- Upright member inside a serving robot's body; two of them carry both tray shelves above the base. 4,000 a year.
- Datum: the robot's vertical axis. "Out" is the distance from it, "across" is square to that.
- It stands between two level plates 470.55 mm apart. Each plate has holes for M5 screws at 36.2 either side, 193.9 out, and a 5.03 mm hole for a 5 × 16 dowel on the centre line, 197.3 out. The dowel may stand 4.5 proud.
- An inner cover bears on it 192.4 out, held by M3 screws on the centre line, 169.2 and 229.2 above the lower end.
- Room: between radii of 191 and 203.4, and 46 either side. Cables run beyond that.
- Worst load: 27 N m bending it in or out, with 34 N m sideways.
- Dry, indoors.

There are only about 12 mm of depth but 92 of width, so the section is a shallow crescent, 85 wide and about 10 thick, that follows the shell. At 4,000 a year a profile of its own in 6063-T6 pays, and each piece is then just sawn, drilled, tapped and reamed.

The weak way governs: 27 N m on the hollow section's modulus of about 960 mm³ is 28 MPa, and the sideways moment adds about 4. That is low, so it can be hollow. Two chambers with walls of about 1.8 mm leave metal where the fixings need it. The solid edges take M5 threads 18 deep, with about 2.6 mm of metal round them. The 12 mm web in the middle takes the dowels and the cover's two M3 threads, which stop short of the outer face.

The dowel holes are 11.5 deep to the pin's end, so a 16 mm pin stands 4.5 out and locates each plate.

The model, in OpenSCAD:

```openscad
// Pillar core. A hollow extrusion with a dowel hole and two M5 threads in each end.

$fn = 96;
eps = 0.1;

STEEL_T = 3.04;
DECK_T = 3.04;
PLATE_T = 4.76;
THICK_T = 6.35;
DOWEL_D = 5;
DOWEL_L = 16;
PITCH = [[3, 0.5], [4, 0.7], [5, 0.8], [6, 1], [8, 1.25]];
FLOOR_Z = 100;
BLOCK_L = 80;
UPPER_POST_L = 90;
FLOOR_TOP = FLOOR_Z + STEEL_T;
DECK_Z = FLOOR_TOP + BLOCK_L;
DECK_TOP = DECK_Z + DECK_T;
UPPER_Z = DECK_TOP + UPPER_POST_L;
UPPER_TOP = UPPER_Z + PLATE_T;
MID_RIM = 803;
TRAY_H = 23;
DISH_T = 3;
CELL_H = 14.5;
SCALE_H = TRAY_H + DISH_T + PLATE_T + CELL_H;  // from the top of the plate above the core to the tray's rim
MID_TOP = MID_RIM - SCALE_H;
MID_Z = MID_TOP - THICK_T;
COVER_SCREW_Z = [450, 510];
CORE_L = MID_Z - UPPER_TOP;
CORE_THREAD = 18;
COVER_THREAD = 5.5;
CORE_HALF = [[14, 192.4], [41, 187.9], [42.5, 198.2], [14, 202.3]];  // across, out
CORE_HOLLOW = [[6, 194.2], [14, 194.2], [30, 191.6], [30.6, 198], [14, 200.5], [6, 200.5]];
CORE_PORTS = [[-36.2, 193.9], [36.2, 193.9]];
CORE_PIN = [0, 197.3];
CORE_PIN_OUT = 4.5;

// A symmetric outline from its +x half.
function whole(half) =
    concat(half, [for (i = [len(half) - 1 : -1 : 0]) [-half[i][0], half[i][1]]]);

// A blind tapped hole down from z = 0, with its core drilled three pitches further.
module tapped(thread, depth) {
    pitch = lookup(thread, PITCH);
    floor_depth = depth + 3 * pitch;
    translate([0, 0, -depth])
        cylinder(d = thread, h = depth + eps);
    translate([0, 0, -floor_depth])
        cylinder(d = thread - pitch, h = floor_depth);
}

// A dowel's blind hole down from z = 0.
module reamed(depth) {
    translate([0, 0, -depth - 1])
        cylinder(d = DOWEL_D, h = depth + 1 + eps);
}

// The threads and the dowel hole of one end, down from z = 0.
module end_holes() {
    for (port = CORE_PORTS)
        translate(port)
            tapped(5, CORE_THREAD);
    translate(CORE_PIN)
        reamed(DOWEL_L - CORE_PIN_OUT);
}

module core() {
    difference() {
        linear_extrude(height = CORE_L, convexity = 6)
            difference() {
                polygon(whole(CORE_HALF));
                for (side = [0, 1])
                    mirror([side, 0])
                        polygon(CORE_HOLLOW);
            }
        translate([0, 0, CORE_L])
            end_holes();
        mirror([0, 0, 1])
            end_holes();
        for (z = COVER_SCREW_Z)
            translate([0, CORE_HALF[0][1], z - UPPER_TOP])
                rotate([90, 0, 0])
                    tapped(3, COVER_THREAD);
    }
}

core();
```
